What is wanted is the outer cover of a robot's right forearm, within guests' reach and wiped daily. It carries no tray load.

- Datum: elbow. x backward, y up, z outward, in mm.
- Core: 25 square tube from x 2 to −262, y ±12.5, outer face at z −12.5. Sleeved holes for 3.5 mm screws at x −75 and −152.
- Inner cover: meets this one at z −25. It is 108 high at x −200, 100 at x −100, and rounded off at x −358. Its edge has a rebate from x −295 to −70, for a tongue 2 high.
- Upper arm cover: its rounded front stands at about x −47.
- Grey trim panel: 2 thick, x −201 to −48, up to 92 high. It should lie flush on 0.2 tape.
- Grey hand pad: 2 thick, wraps the tip from x −334 forward, also flush.
- 3,000 a year.

The screws should not show, and both lie under the trim panel. So each gets a well whose floor bears on the core tube at z −12.5, and the panel covers the mouths. One long screw through each well and the tube pulls both covers together.

The piece is moulded in ABS with a 2.5 mm wall and drawn outward. Panel and pad lie in recesses 2.2 mm deep, which is their 2 mm plus the tape. Cut into a plain wall, that would leave 0.3 mm, so the inside steps in behind both recesses. The panel's recess flares across the forearm, because a straight-sided one would run out to a feather edge on the steep flanks.

The tongue fits the inner cover's rebate and keeps the seam level. It stops at x −295, clear of the hand pad. At the elbow the cover is cut to the upper arm's surface, with a gap of 0.8 mm.

The part in CadQuery (millimetres):

```python
"""Right forearm outer. It is drawn as the left one, with x backward from the elbow, and then mirrored: in the result x points forward, y up and z outward."""

import math
import cadquery as cq


class Form:
    """A smooth body along the plane's X. Rows: (x, y0, y1, z0, z1, z of the widest line, fullness: 2 is an ellipse).
    ends: (depth, fullness) of the dome that closes each end, or None. draft: lean of both halves away from the widest line."""
    def __init__(self, rows, axes=((0, 0, 1), (0, 1, 0)), ends=(None, None), draft=0, stations=20):
        self.rows = rows
        self.axes = axes
        self.ends = ends
        self.draft = draft
        self.stations = stations


def between(rows, x):
    """The row at x, on smooth curves through the given rows."""
    def slope(k):
        a, b, c = rows[max(k - 1, 0)], rows[k], rows[min(k + 1, len(rows) - 1)]
        if a is b or b is c:
            return [(v - u) / (c[0] - a[0]) for u, v in zip(a, c)]
        h, g = b[0] - a[0], c[0] - b[0]
        return [((v - u) * g / h + (w - v) * h / g) / (h + g) for u, v, w in zip(a, b, c)]

    k = min(max(sum(r[0] <= x for r in rows) - 1, 0), len(rows) - 2)
    h = rows[k + 1][0] - rows[k][0]
    t = (x - rows[k][0]) / h
    return [(1 + 2 * t) * (1 - t) ** 2 * a + t * (1 - t) ** 2 * h * p + t * t * (3 - 2 * t) * b + t * t * (t - 1) * h * q
            for a, b, p, q in zip(rows[k], rows[k + 1], slope(k), slope(k + 1))]


def section(form, x):
    """Middle and half width, depth below and above the widest line, that line's height and the fullness at x, domes included."""
    _, y0, y1, z0, z1, mid, n = between(form.rows, x)
    f = 1
    for end, inside in zip(form.ends, (x - form.rows[0][0], form.rows[-1][0] - x)):
        if end and inside < end[0]:
            f *= (1 - (1 - max(inside, 0) / end[0]) ** end[1]) ** (1 / end[1])
    return (y0 + y1) / 2, f * (y1 - y0) / 2, f * (mid - z0), f * (z1 - mid), mid, n


def spot(form, x, turn, wall=0.0):
    """The point of a form at x, turned from +Y toward +Z, wall below its surface."""
    def point(x, turn):
        y, half, below, above, mid, n = section(form, x)
        c, s = math.cos(math.radians(turn)), math.sin(math.radians(turn))
        r = (abs(c) ** n + abs(s) ** n) ** (-1 / n)
        rise = r * s * (above if s > 0 else below)
        return cq.Vector(x, y + r * c * (half - math.tan(math.radians(form.draft)) * abs(rise)), mid + rise)

    here = point(x, turn)
    if not wall:
        return here
    inward = (point(x + 0.01, turn) - point(x - 0.01, turn)).cross(point(x, turn + 0.1) - point(x, turn - 0.1))
    return here + inward.normalized() * wall


def running(steps):
    """The running total of the steps, from 0."""
    totals = [0]
    for step in steps:
        totals.append(totals[-1] + step)
    return totals


def stations(form):
    """Places at even steps along a form's outline."""
    a, b = form.rows[0][0], form.rows[-1][0]
    widest = max(r[2] - r[1] for r in form.rows) / 2
    fine = [a + (b - a) * (1 - math.cos(k * math.pi / 600)) / 2 for k in range(601)]
    fine = [x for x in fine if section(form, x)[1] > 0.07 * widest]
    outline = [(x, *section(form, x)[:4]) for x in fine]
    run = running(math.dist(p, q) for p, q in zip(outline, outline[1:]))
    return [between(list(zip(run, fine)), run[-1] * k / (form.stations - 1))[1] for k in range(form.stations)]


def skin(form, wall=0.0, start=None):
    """A form as a solid, wall below its surface: all round, or the half that begins at the turn start.
    A body inside the surface runs a little past the open faces, so that a shell is the one less the other."""
    at, places, wires = cq.Plane((0, 0, 0), xDir=form.axes[0], normal=form.axes[1]), stations(form), []
    turns = [k * 15 + 90 for k in range(24)] if start is None else [start + k * 12 for k in range(16)]
    for x in places:
        points = [spot(form, x, t, wall) for t in turns]
        if x in (places[0], places[-1]):
            way, domed = (-1, form.ends[0]) if x == places[0] else (1, form.ends[1])
            level = sum(p.x for p in points) / len(points) if domed else x + way * wall / 4
            points = [cq.Vector(level, p.y, p.z) for p in points]
        if start is None:
            wires.append(cq.Wire.assembleEdges([cq.Edge.makeSpline(points, periodic=True, parameters=list(range(25)))]))
            continue
        ways = [(spot(form, x, turns[0] + 1) - spot(form, x, turns[0])).normalized(), (spot(form, x, turns[-1]) - spot(form, x, turns[-1] - 1)).normalized()]
        ways = [cq.Vector(0, w.y, w.z) for w in ways]
        points[0], points[-1] = points[0] - ways[0] * min(wall / 8, 0.4), points[-1] + ways[1] * min(wall / 8, 0.4)
        ways = [ways[0] * (points[1] - points[0]).Length, ways[1] * (points[-1] - points[-2]).Length]
        wires.append(cq.Wire.assembleEdges([cq.Edge.makeSpline(points, tangents=ways, parameters=list(range(16)), scale=False),
                                            cq.Edge.makeLine(points[-1], points[0])]))
    return cq.Workplane(obj=cq.Solid.makeLoft([w.moved(cq.Location(at)) for w in wires]))


def grown(points, by):
    """A closed, anticlockwise outline, moved outward."""
    ways = [(cq.Vector(c) - cq.Vector(b)).normalized() + (cq.Vector(b) - cq.Vector(a)).normalized()
            for a, b, c in zip(points[-1:] + points[:-1], points, points[1:] + points[:1])]
    return [cq.Vector(p) + cq.Vector(w.y, -w.x).normalized() * by for p, w in zip(points, ways)]


def paces(points):
    """Parameters for a closed spline through the points."""
    return running(math.dist(a, b) ** 0.8 for a, b in zip(points, points[1:] + points[:1]))


def post(at, d, length, draft=0.0):
    """A round post or hole upward from a point. With draft it widens on the way."""
    if draft:
        return cq.Solid.makeCone(d / 2, d / 2 + length * math.tan(math.radians(draft)), length, at, UP)
    return cq.Solid.makeCylinder(d / 2, length, at, UP)


def well(at, length):
    """A screw well whose floor bears at a point: its outside, its inside and the screw's hole."""
    floor = at + UP * WELL_FLOOR
    return post(at, WELL_D + 2 * WELL_WALL, length, 1), post(floor, WELL_D, length, 1), post(at - UP, M4_CLEAR, WELL_FLOOR + 2)


def lap(form, half, seam, inset, low, high):
    """A half's outline at its seam, an inset below its surface, drawn out between two distances below the seam's height."""
    plane = cq.Face.makePlane(4000, 4000, cq.Vector(0, 0, seam), cq.Vector(0, 0, -1))
    outline = plane.intersect(skin(form, inset, half).val()).Faces()[0]
    return cq.Workplane(obj=cq.Solid.extrudeLinear(outline.moved(cq.Location(cq.Vector(0, 0, -low))), cq.Vector(0, 0, low - high)))


def tongue(form, half, seam):
    """It reaches across the seam into the other half's rebate."""
    return lap(form, half, seam, LAP_OUTSIDE, -0.5, SEAM + LAP_HIGH).cut(lap(form, half, seam, LAP_INSIDE, -1, SEAM + LAP_HIGH + 1))


WALL_SMALL = 2.5
SEAM = 0.4
INLAY = 2.2
WELL_D, WELL_WALL, WELL_FLOOR = 9.5, 2, 2.5
LAP_HIGH = 2
LAP_OUTSIDE = 1.3
LAP_INSIDE = 2.35
M4_CLEAR = 4.5
UP = cq.Vector(0, 0, 1)
UPPER_ARM = Form(tuple((s, -back, -front, inner, outer, 0, 2.5) for s, front, back, inner, outer in
                       [(-42, -53, 14, -22, 25), (35, -39, 61, -24, 29), (130, -9, 110, -27, 35), (225, 30, 134, -28, 30), (300, 46, 133, -27, 27)]),
                 axes=((0, 1, 0), (0, 0, 1)), ends=((46, 2), (64, 2)), draft=1.5, stations=32)
FOREARM_IN = 25
FOREARM = Form(tuple((s, -high, high, -half - FOREARM_IN, half - FOREARM_IN, -FOREARM_IN, 2.4) for s, high, half in
                     [(-358, 35, 30), (-290, 47, 33), (-200, 54, 34), (-100, 50, 33), (22, 26, 24)]),
               axes=((1, 0, 0), (0, 0, 1)), ends=((57, 2.1), (28, 2)), draft=1.5, stations=34)
ARM_TUBE = 25
FOREARM_SCREWS = (-75, -152)
FOREARM_PANEL = [(-160, -46), (-105, -43), (-60, -36), (-32, -27), (-24, 0), (-32, 27), (-60, 36), (-105, 43), (-160, 46), (-187, 43), (-198, 27), (-201, 0), (-198, -27), (-187, -43)]
FOREARM_PANEL_Z, FOREARM_PANEL_FLARE = -4, 110          # the height of its long edges, and how far below that their walls would meet
FOREARM_BACKING = [(-207, 20), (-205, 3), (-196, -6), (-182, -11), (20, -13), (20, 20)]          # (x, z): where the wall steps in behind the panel
HAND_WRAP, FOREARM_LAP = -334, (-295, -70)
OUTER_HALF = 0


def forearm_screws(z):
    return [cq.Vector(x, 0, z - FOREARM_IN) for x in FOREARM_SCREWS]


def forearm_panel_cut():
    """It flares across the forearm, so that the recess leaves no feather edge on the steep flanks."""
    def outline(rise):
        points = [cq.Vector(p.x, p.y * (1 + rise / FOREARM_PANEL_FLARE), FOREARM_PANEL_Z + rise)
                  for p in grown(FOREARM_PANEL, rise * math.tan(math.radians(2)))]
        return cq.Wire.assembleEdges([cq.Edge.makeSpline(points, periodic=True, parameters=paces(FOREARM_PANEL))])

    return cq.Workplane(obj=cq.Solid.makeLoft([outline(-15), outline(25)], True))


def hand_cut(margin):
    """What the hand's pad takes of the outer half of the forearm."""
    block = cq.Sketch().rect(40 + 2 * margin, 100).vertices().fillet(2)
    return cq.Workplane("XY", origin=(HAND_WRAP - 20, 0, -4 - FOREARM_IN)).placeSketch(block).extrude(40, taper=-2)


def forearm_lap():
    """The stretch where the forearm's halves lap, between the hand's pad and the elbow."""
    return cq.Solid.makeBox(FOREARM_LAP[1] - FOREARM_LAP[0], 140, 20, cq.Vector(FOREARM_LAP[0], -70, -FOREARM_IN - 10))


def recessed(form, half, cut, backing):
    """The outside and the room of a half shell with a trim's recess in it. Within the backing, the wall steps in behind the recess."""
    return (skin(form, 0, half).cut(cut.cut(skin(form, INLAY, half))),
            skin(form, WALL_SMALL, half).cut(backing.cut(skin(form, INLAY + WALL_SMALL, half))))


def make_forearm_outer_left():
    seam = SEAM / 2 - FOREARM_IN
    backing = cq.Workplane("XZ").polyline(FOREARM_BACKING).close().extrude(70, both=True)
    outside, room = recessed(FOREARM, OUTER_HALF, forearm_panel_cut().union(hand_cut(0)), backing.union(hand_cut(2 * WALL_SMALL)))
    wells = [well(at, 30) for at in forearm_screws(ARM_TUBE / 2)]
    for post_outside, _, _ in wells:
        room = room.cut(post_outside)

    above_seam = cq.Workplane("XY", origin=(-170, 0, seam)).box(600, 300, 100, centered=(True, True, False))
    elbow_end = cq.Workplane(cq.Plane((-16, 0, 0), xDir=(0, 1, 0), normal=(1, 0, 0.03))).rect(400, 400).extrude(100)
    shell = (
        outside.cut(room)
        .intersect(above_seam)
        .union(tongue(FOREARM, OUTER_HALF, seam).intersect(forearm_lap()))
        .cut(elbow_end)
        .cut(skin(UPPER_ARM, -0.8))
    )
    for _, inside, hole in wells:
        shell = shell.cut(inside).cut(hole)
    return shell


piece = make_forearm_outer_left()

result = piece.mirror("YZ")
```
